The lower half of a robot shoulder bracket stands on a turning joint and holds an upright cheek. Datum: centre of the joint's output face, z up, y toward the cheek.

- Joint below: 132 mm diameter; pilot 59.96 mm, 3 mm high; twelve M6 threads on a 102 mm circle, from 15°; 4 mm dowel at y = -51.
- Cheek: inner face at y = 70, 14 mm thick, 104 mm wide. M6 screws at x = ±44, z = 23 and x = 0, z = 9. Its two gussets rest at z = 36, from y = 36 to 70, at x = ±47 to ±52.
- The pitch axis runs along y at z = 121. Peak torque about it is 372 N m.
- A 5 mm cable rises through the centre and leaves toward the cheek at z = 21. Its connector, 9 mm wide and 13 mm high, must be reachable from above.
- Keep below z = 45.
- The arm carries this part, so mass matters.
- 40 a year.

Forty a year and deep pockets call for milling from 6061 block.

The pitch torque sets the cheek's joint. Screws alone would rely on friction, so the two outer ones pass through 9 mm hollow dowels, 4 mm deep in this part. Each carries 372 / 0.088 = 4.2 kN, which is about 138 MPa on the 3.4 mm of bore between the chamfers. These screws go 17 mm deep into solid corners. The wall between them is 14 mm thick.

The side walls stand 36 mm high under the gussets, then slope to an 11 mm rim where less load passes. A floor of 5.5 mm takes the twelve M6 screws. Four ribs, 2.6 mm thick, tie the rim to a ring round the 60 mm pilot bore.

A slot 9.2 mm wide, open at the top, crosses ring and back wall from z = 14.5. The connector drops into it, and the latch stays within a finger's reach. The middle cheek screw passes below the slot.

The part in CadQuery (millimetres):

```python
"""Foot AA."""

import math
import cadquery as cq

PITCH, TAP_DRILL, CLEAR = 1, 5, 6.6  # M6: ISO metric coarse, ISO 273 medium
PIN_PLAY = 0.05  # on the hole that slips over a dowel
LEAD_IN, HOLE_LEAD = 0.4, 0.3
MOUNTS = 12  # screws at each end of a module

# the modules
LENGTH, CIRCLE, MOUNT, DOWEL, PILOT = 140, 51, 6, 4, 30

RIB = 2.6
RIM = 3
FOOT_RIBS = (30, 90)  # to each side of the point furthest from the cheek
FOOT_SLOT, SLOT_FLOOR = 9.2, 6.5  # the harness's way through the foot, open to the top
BUSH_LENGTH = 8  # hollow dowels round a cheek's two outer screws carry the pitch torque into the foot

# the bracket
REACH = 121  # pitch axis to the roll module's face
THICK, WIDTH, END, EYE, BUSH = 14, 104, 105, 100, 9
SCREWS = ((-44, 98), (0, 112), (44, 98))
SCREW = (20, 25)  # length of the middle one, and of the outer two
GUSSET = (34, 57)  # out from the cheek, out along the foot

# radius, height of the rim, floor, back wall, pocket corners, and from the axis to the solid corners round the outer screws
RADIUS, RIM_HEIGHT, FLOOR, BACK_WALL, CORNER, SOLID = 65, 11, 5.5, 14, 4.2, 63
RING_TILT = (0.95, 0.72)  # height of a foot's ring toward and away from the cheek, as a share of the back wall

# A foot lies on the roll module at z = 0, with its back wall toward the cheek at +y.
face, height, half, ring = LENGTH / 2, 36, WIDTH / 2, PILOT + RIB
inside = RADIUS - RIM - CORNER - 1
cable = REACH - EYE


def polar(radius, angle, z=0):
    return (radius * math.cos(math.radians(angle)), radius * math.sin(math.radians(angle)), z)


def ring_height(y):
    return height * (sum(RING_TILT) + (RING_TILT[0] - RING_TILT[1]) * y / ring) / 2


def upright(angle):
    """A workplane through the axis, with x outward at an angle and y up."""
    return cq.Workplane(cq.Plane(origin=(0, 0, 0), xDir=polar(1, angle), normal=polar(1, angle - 90)))


def foot_pockets():
    """Pockets with their corners rounded for the cutter."""
    back, diagonal, far = face - BACK_WALL, SOLID * math.sqrt(2), RADIUS + 5
    limits = [(far, -far), (far, diagonal - far), (diagonal - back, back),
              (back - diagonal, back), (-far, diagonal - far), (-far, -far)]
    pockets = (
        cq.Workplane("XY").circle(RADIUS - RIM).extrude(height)
        .union(cq.Workplane("XY").box(2 * (half - RIM), face, height, centered=(True, False, False)))
        .intersect(cq.Workplane("XY").polyline(limits).close().extrude(height))
        .cut(cq.Workplane("XY").circle(ring).extrude(height))
    )
    for angle in rib_angles:
        rib = cq.Workplane("XY").box(2 * RADIUS, RIB, height, centered=(False, True, False))
        pockets = pockets.cut(rib.rotate((0, 0, 0), (0, 0, 1), angle))
    # the round wall meets the straight sides here, in an edge that stays sharp
    bend = math.sqrt((RADIUS - RIM) ** 2 - (half - RIM) ** 2)
    return pockets.edges("|Z").filter(lambda e: abs(e.Center().y - bend) > 1).fillet(CORNER)


rib_angles = [-90 + side * rib for side in (1, -1) for rib in FOOT_RIBS]

foot = (
    cq.Workplane("XY").circle(RADIUS).extrude(height)
    .union(cq.Workplane("XY").box(2 * half, face, height, centered=(True, False, False)))
    .edges("|Z").filter(lambda e: 1 < e.Center().y < face - 1).fillet(9)
    .cut(cq.Workplane("XY").circle(PILOT).extrude(height))
    .edges(cq.selectors.BoxSelector((-PILOT - 1, -PILOT - 1, -1), (PILOT + 1, PILOT + 1, 1), boundingbox=True))
    .chamfer(LEAD_IN)
    .cut(foot_pockets().translate((0, 0, FLOOR)))
)

# under each back corner, along its diagonal
corner, rise = (half + face) / math.sqrt(2), REACH - END
for angle in (45, 135):
    facet = upright(angle).polyline([(RADIUS + 0.5, 0), (corner, rise), (corner + 1, rise), (corner + 1, 0)]).close()
    foot = foot.cut(facet.extrude(2 * RADIUS, both=True))

# the side walls slope down to the rim
slope = (
    cq.Workplane("YZ")
    .polyline([(face - GUSSET[0], height), (face - GUSSET[1], RIM_HEIGHT), (-RADIUS - 1, RIM_HEIGHT), (-RADIUS - 1, height)])
    .close().extrude(RADIUS + 1, both=True)
    .cut(cq.Workplane("XY").circle(inside).extrude(2 * height))
)
foot = foot.cut(slope)

# the ring tilts away from the cheek
near, far = ring + 1, -RADIUS
tilt = (
    cq.Workplane("YZ")
    .polyline([(near, ring_height(near)), (far, ring_height(far)), (far, height + 1), (near, height + 1)])
    .close().extrude(RADIUS, both=True)
    .intersect(cq.Workplane("XY").circle(inside + 0.3).extrude(2 * height))
)
foot = foot.cut(tilt)

for angle in rib_angles:
    top = ring_height(polar(ring, angle)[1]) - 1
    above = upright(angle).polyline(
        [(ring, top), (inside - 0.5, RIM_HEIGHT), (RADIUS, RIM_HEIGHT), (RADIUS, height), (ring, height)]
    ).close()
    foot = foot.cut(above.extrude(CORNER + RIB, both=True))

# the harness crosses ring and back wall here
foot = foot.cut(
    cq.Workplane("XY", origin=(0, 0, cable - SLOT_FLOOR)).box(FOOT_SLOT, face, height, centered=(True, False, False))
)

# screws and dowel of the roll module, from below
foot = (
    foot.copyWorkplane(cq.Workplane("YX"))
    .polarArray(CIRCLE, 15, 360, MOUNTS).hole(CLEAR, FLOOR)
    .pushPoints([(-CIRCLE, 0)])
    .cskHole(DOWEL + PIN_PLAY, DOWEL + PIN_PLAY + 2 * HOLE_LEAD, 90, FLOOR)
)

# screws and bushes of the cheek, from the back
back = [(REACH - y, x) for x, y in SCREWS]
middle, outer = (length - THICK + MOUNT + 1.5 * PITCH for length in SCREW)
middle = max(BACK_WALL + 3, middle)
foot = (
    foot.copyWorkplane(cq.Workplane("ZX", origin=(0, face, 0)))
    .pushPoints(back[::2]).hole(MOUNT, outer)
    .pushPoints(back[::2]).hole(TAP_DRILL, outer + 2 * PITCH)
    .pushPoints(back[1:2]).hole(MOUNT, middle)
    .pushPoints(back[1:2]).hole(TAP_DRILL, middle + 2 * PITCH)
    .pushPoints(back[::2]).cskHole(BUSH, BUSH + 2 * HOLE_LEAD, 90, BUSH_LENGTH / 2)
)

result = foot
```
